- Function: in a tilting camera cradle, ties the free end of the lower cross bar to the upper cross bar.
- Datum: the lower bar's top face. The upper bar's underside is parallel to it, 151 mm above.
- Both bars have two 4.5 mm clearance holes, 10 mm apart along the bar, directly above one another. M4 screws enter from outside and reach 8 mm past the lower face and 11 mm past the upper one.
- The upper bar is 10 mm thick in the direction of the lens, and this part should not stand out beyond it.
- Load: 64 N of camera weight, with its centre about 150 mm ahead, so roughly 10 N m of bending. Its direction turns as the cradle tilts.
- Outdoors, under a loose cloth cover. Ten needed each year.

Sawn flat bar does this job: 20 x 10 mm in 6061-T6, milled to 151 mm so that both ends are square and the bars stay parallel.

The 10 mm thickness matches the upper bar. The 20 mm width takes two M4 threads 10 mm apart in each end, 12 mm deep.

Five 12 mm cross holes at 24 mm pitch save weight. They leave 4 mm of metal on each side, and there 10 N m gives 10,000/(8 x 100/6) = 75 MPa, which the alloy carries easily. The outer holes stop well short of the end threads.

Bending pries each end about its edge, 5 mm from the screws, so each M4 sees about 1 kN.

The model, in build123d:

```python
"""Hanger. Carries the lower bar's far end from the upper bar"""

from build123d import *

PITCH = {3: 0.5, 4: 0.7, 5: 0.8, 6: 1, 10: 1.5}
UPPER_BAR, UPPER_Z, LOWER_BAR, LOWER_Z, BAR_PITCH = (10, 24), 108, (30, 12), -61, 24
HANGER_Y, HANGER_W, HANGER_SCREWS, HANGER_Z = 108, 20, 10, LOWER_Z + LOWER_BAR[1] / 2
X = Vector(1, 0, 0)
Z = Vector(0, 0, 1)
ON = (Align.CENTER, Align.CENTER, Align.MIN)
SIDES = (-1, 1)


def facing(point, way):
    return Plane(origin=point, z_dir=way).location


def pegs(points, d, length, way=Z, mode=Mode.ADD):
    with Locations(*[facing(p, way) for p in points]):
        Cylinder(d / 2, length, align=ON, mode=mode)


def holes(points, d, depth, way=-Z):
    pegs(points, d, depth, way, Mode.SUBTRACT)


def tapped(points, size, depth, way=-Z):
    """Blind threads, drilled three pitches deeper."""
    holes(points, size, depth, way)
    holes(points, size - PITCH[size], depth + 3 * PITCH[size], way)


HANGER_HOLES = [HANGER_Y + side * HANGER_SCREWS / 2 for side in SIDES]
HANGER_L = UPPER_Z - UPPER_BAR[1] / 2 - HANGER_Z

with BuildPart() as bar:
    with Locations((0, HANGER_Y, 0)):
        Box(UPPER_BAR[0], HANGER_W, HANGER_L, align=ON)
    holes([(-UPPER_BAR[0], HANGER_Y, HANGER_L / 2 + k * BAR_PITCH) for k in range(-2, 3)], 12, 2 * UPPER_BAR[0], X)
    tapped([(0, y, 0) for y in HANGER_HOLES], 4, 12, Z)
    tapped([(0, y, HANGER_L) for y in HANGER_HOLES], 4, 12)

result = bar.part
```
